A slope mower's wheel axle turns in two 6205 bearings (25 mm bore, 15 mm wide) that lie at 0 to 15 and 48 to 63 mm from the datum, the outer face of the chain-side bearing. A sprocket hub sits at -28 to 0 mm and a wheel hub at 63 to 110 mm, both with a 25 mm bore and two opposed 8 mm keyways, and each is clamped by a cap and an M10 bolt in the axle's end. It passes 185 N m, 240 at peak, while the tyre, centred at 92 mm with a radius of 203 mm, brings 1,245 N sideways at the ground and 1,430 N radially, so the bending reverses with every turn; 1,200 a year.

Reversed bending decides this axle. Key seats along the whole wheel hub would begin where the moment is 1,245 N × 203 mm + 1,430 N × 28.5 mm = 294 N m. Two seats leave a section modulus of about 1,050 mm³, so the stress would be 280 MPa, at a notch. Plain carbon steel has no margin there; I use 42CrMo4, turned, quenched and tempered, nitrided 0.3 mm deep with its threads masked, then ground by at most 0.05 mm. Without nitriding, even this steel would fall short there: smooth, it endures about 500 MPa reversed, and key seats cut this by a factor of about 3, to 167 MPa reckoned on the full 25 mm section, where the moment brings 294 N m / 1,534 mm³ = 192 MPa. The given bearings and hubs allow no thicker axle, so the wheel hub's seats begin at 79 mm, 16 mm inside the hub, which takes over the moment along its 47 mm. If the pressure in its bore changes evenly from end to end, 1 − 3 × (16/47)² + 2 × (16/47)³ = 73% of the moment is left there: 215 N m, or 140 MPa.

The plain axle bends most in the middle of the wheel-side bearing, with 1,245 N × 203 mm + 1,430 N × 36.5 mm = 305 N m, or 199 MPa. The edge of a lightly pressed ring cuts the 500 MPa by a factor of about 2, to 250 MPa. Nitriding raises both limits by a factor of at least 1.3, to 217 MPa at the key seats and 325 MPa under the bearing.

A 31 mm collar from 15 to 48 mm locates both bearings. Its corners have a radius of 0.6 mm, to ease the notch while the bearings still seat.

At 240 N m each key carries 9.6 kN; over 25 × 3 mm that is 128 MPa. All seats run out at the axle's ends, so square-ended keys bear over their full length; I ask for the same 8 × 7 × 25 mm keys in the wheel hub as in the sprocket. Each end stops 0.5 mm short of its hub, so the cap clamps the hub and not the axle.

The model, in OpenSCAD:

```openscad
// Axle. Quenched and tempered, nitrided, then ground: across a slope it bends to and fro with every turn.

$fn = 96;
eps = 0.01;

TYRE_OFFSET = 22;
CASING_BACK = -70;
SPROCKET_W = 7;
LEG_CHAIN_X = -94.5;
BEARING_SPAN = 48;
AXLE_FILLET = 0.6;          // at the shoulders, inside the corners of the bearings 6205
COARSE = 1.5;               // pitch of M10
KEY_W = 8;
KEY_DEPTH = 4;              // DIN 6885, in shaft

// Two key seats that face apart, each as [middle, length, angle].
function opposed(middle, length) = [[middle, length, 0], [middle, length, 180]];

HUB_FROM = BEARING_SPAN + 15;
HUB_FACE = TYRE_OFFSET - CASING_BACK;
SPROCKET_FACE = LEG_CHAIN_X - SPROCKET_W / 2;
HUB_END = HUB_FACE + 18;
AXLE_ENDS = [SPROCKET_FACE - CASING_BACK + 0.5, HUB_END - 0.5];
HUB_KEYS = opposed(HUB_FROM + 35, 38);              // they begin 16 inside the hub, where it has taken over part of the bending
AXLE_KEYS = concat(opposed(-16, 38), HUB_KEYS);     // all seats run out at the axle's ends, for square-ended keys

// Points of a round in the half section, from one angle to another.
function arc(x, z, radius, from, to, steps = 12) =
    [for (i = [0:steps]) let (a = from + (to - from) * i / steps) [x + radius * cos(a), z + radius * sin(a)]];

// A blind thread down from the origin, with the core hole and the drill's point below it.
module tap(size, depth) {
    core = (size - COARSE) / 2;
    floor_z = depth + 3 * COARSE;
    rotate_extrude()
        polygon([
            [0, eps], [size / 2, eps], [size / 2, -depth], [core, -depth],
            [core, -floor_z], [0, -floor_z - core * tan(31)]
        ]);
}

module mill_seat(diameter, z, width, length, turn = 0) {
    rotate([0, 0, turn])
        translate([diameter / 2 - KEY_DEPTH, 0, z])
            hull()
                for (side = [-1, 1])
                    translate([0, 0, side * (length - width) / 2])
                        rotate([0, 90, 0])
                            cylinder(d = width, h = width);
}

// Each key is [middle, length, angle]; radius rounds the shoulders' corners.
module bearing_shaft(start, end, keys, radius, edge = 0.5) {
    journal = 25 / 2;
    shoulder = 31 / 2;
    difference() {
        rotate_extrude()
            polygon(concat(
                [[0, start], [journal - edge, start], [journal, start + edge]],
                arc(journal + radius, 15 - radius, radius, 180, 90),
                [[shoulder - edge, 15], [shoulder, 15 + edge]],
                [[shoulder, BEARING_SPAN - edge], [shoulder - edge, BEARING_SPAN]],
                arc(journal + radius, BEARING_SPAN + radius, radius, 270, 180),
                [[journal, end - edge], [journal - edge, end], [0, end]]
            ));
        translate([0, 0, end]) tap(10, 26);
        translate([0, 0, start]) rotate([180, 0, 0]) tap(10, 26);
        for (key = keys)
            mill_seat(25, key[0], KEY_W, key[1], key[2]);
    }
}

bearing_shaft(AXLE_ENDS[0], AXLE_ENDS[1], AXLE_KEYS, AXLE_FILLET);
```
